Three cross-walls in each of 120 mobile leg trainers, 360 a year, keep the trough-shaped base square; two of them stand right under the column's feet. Measured from the floor and the trough's middle, its inner faces are at y ±120.5 and z 125.5, its inside bend radius is 3 mm and its lower edge is at z 20. A 15 mm square rod works along the middle and is threaded in at a tilt, sweeping z 32 to 120, a thin sensor lead passes at y 56, z 96, and the column presses down with up to 2.9 kN, mostly near y ±77.

The wall must carry 2.9 kN from the column's foot out to the trough's sides and still let a rod and a lead through. A flat plate does that: 2 mm mild steel, laser-cut, filling the trough from side to side and welded in.

The middle slot is 20 mm wide and runs from z 30 to 122. That leaves 2.5 mm on each side of the rod and 2 mm above and below its sweep.

The third wall, near the front, has to clear the crank that the rod's front end turns. This crank lies beside the slot and swings back 24.2 mm from its pivot when the floor lock is released. The third wall is therefore welded in with its front face 26 mm behind that pivot, which leaves 1.8 mm; at 24 mm the crank would strike the plate, by 0.2 mm. The model draws only the flat plate, not where each wall stands, so a comment in it gives this distance.

Two windows, 80 × 72 mm with 22 mm corners, take out weight and pass the lead. Strips of 17.5 mm above and 16 mm below them remain. Half the load, 1.45 kN, comes down on each upper strip. Taken alone, as an 80 mm beam held at both ends, the strip bends with 17 N m at most, which gives about 170 MPa against 235 MPa yield; the windows' round corners lower this.

The two upper corners are cut away with a 6 mm radius, so that the plate seats against the flat walls and not in the bends.

The model, in CadQuery:

```python
"""Bulkhead, drawn flat: x is the brief's y, y is the brief's z (height above the floor), and the thickness runs along z."""

import cadquery as cq

SKIRT = 20
SPINE_TOP = 127
SPINE_HALF = 122
SPINE_T = 1.5
BULKHEAD_T = 2  # the third wall is welded in with its front face 26 behind the pivot of the crank at the rod's front end


def span(x, y, r=0):
    """A rectangle from its limits."""
    block = (
        cq.Workplane("XY")
        .center((x[0] + x[1]) / 2, (y[0] + y[1]) / 2)
        .rect(x[1] - x[0], y[1] - y[0])
        .extrude(BULKHEAD_T)
    )
    return block.edges("|Z").fillet(r) if r else block


def holes(d, points):
    return cq.Workplane("XY").pushPoints(points).circle(d / 2).extrude(BULKHEAD_T)


def bulkhead(*windows):
    half, top = SPINE_HALF - SPINE_T, SPINE_TOP - SPINE_T
    plate = span((-half, half), (SKIRT, top)).cut(holes(12, [(-half, top), (half, top)]))
    for window in windows:
        plate = plate.cut(span(*window))
    return plate


result = bulkhead(((-104, -24), (36, 108), 22), ((-10, 10), (30, 122), 2), ((24, 104), (36, 108), 22))
```
